A car's output shaft is made of two plastic ends, and this piece joins them through the gearbox.

- Each end is 5.4 mm across at its bearing and has a socket for this piece, square over its last 4.6 mm. The socket floors, ledges round a 1.6 mm bore, are 20.4 mm apart, and the ends' facing hubs leave a gap of 5.95 mm.
- In that gap an idler gear, 5.65 mm long, turns freely on this piece, at up to 600 rpm relative to it. The root circle of its smaller teeth is 5.8 mm.
- Torque from one end to the other: up to 0.23 N m with the wheel blocked.
- Bending: 4 N on the wheel, 19.4 mm outside the nearer bearing.
- The ends must not close up and clamp the idler.
- Greased; 40,000 a year; fitted by hand, so a wrong way round is unwelcome.

Torque needs corners and the idler needs a round journal, so the rod has both: 3 mm round in the middle, with a 2.2 mm square, 5 mm long, at each end. It is the same either way round.

The 3 mm round trims the square's corners and leaves flats 2.04 mm wide, and each socket grips 4.6 mm of their length. At 0.23 N m they press on the plastic with 3 × 230 / (4.6 × 2.04²) = 36 MPa, which a tough plastic bears. The steel itself sees 230 / (0.208 × 2.2³) = 104 MPa in shear. The wheel's load adds bending, which is worst when the turning square stands on its corner, 1.5 mm from the middle: 78 × 1.5 / 1.95 = 60 MPa. Both are modest for C45.

A 3 mm journal leaves 1.4 mm under the idler's teeth, less running play. The length is exactly 20.4 mm. The rod bottoms in both sockets and so keeps the gap open.

It is headed from drawn wire. The die sizes the journal and extrudes one square, and the other is trimmed. Chamfers of 0.3 mm lead the ends in.

The model, in build123d:

```python
"""Output rod. The same either way round: a journal for the idler between two squares."""

from build123d import *

LEAD_IN = 0.3
INNER_DEPTH = 10.1
OUTER_DEPTH = 8.7
JOURNAL_OUT = 0.8
ROD_D = 3
ROD_A = 2.2
ROD_SQUARE_L = 5
ROD_L = INNER_DEPTH + OUTER_DEPTH + 2 * JOURNAL_OUT  # it runs through both bearings and bottoms in both sockets, so that the idler stays free
UP = (Align.CENTER, Align.CENTER, Align.MIN)


def level(z):
    return Plane.XY.offset(z)


with BuildPart() as rod:
    Cylinder(ROD_D / 2, ROD_L, align=UP)
    chamfer(rod.edges().filter_by(GeomType.CIRCLE), LEAD_IN)
    with BuildSketch(level(0), level(ROD_L - ROD_SQUARE_L)):
        Rectangle(2 * ROD_D, 2 * ROD_D)
        Rectangle(ROD_A, ROD_A, mode=Mode.SUBTRACT)
    extrude(amount=ROD_SQUARE_L, mode=Mode.SUBTRACT)

result = rod.part
```
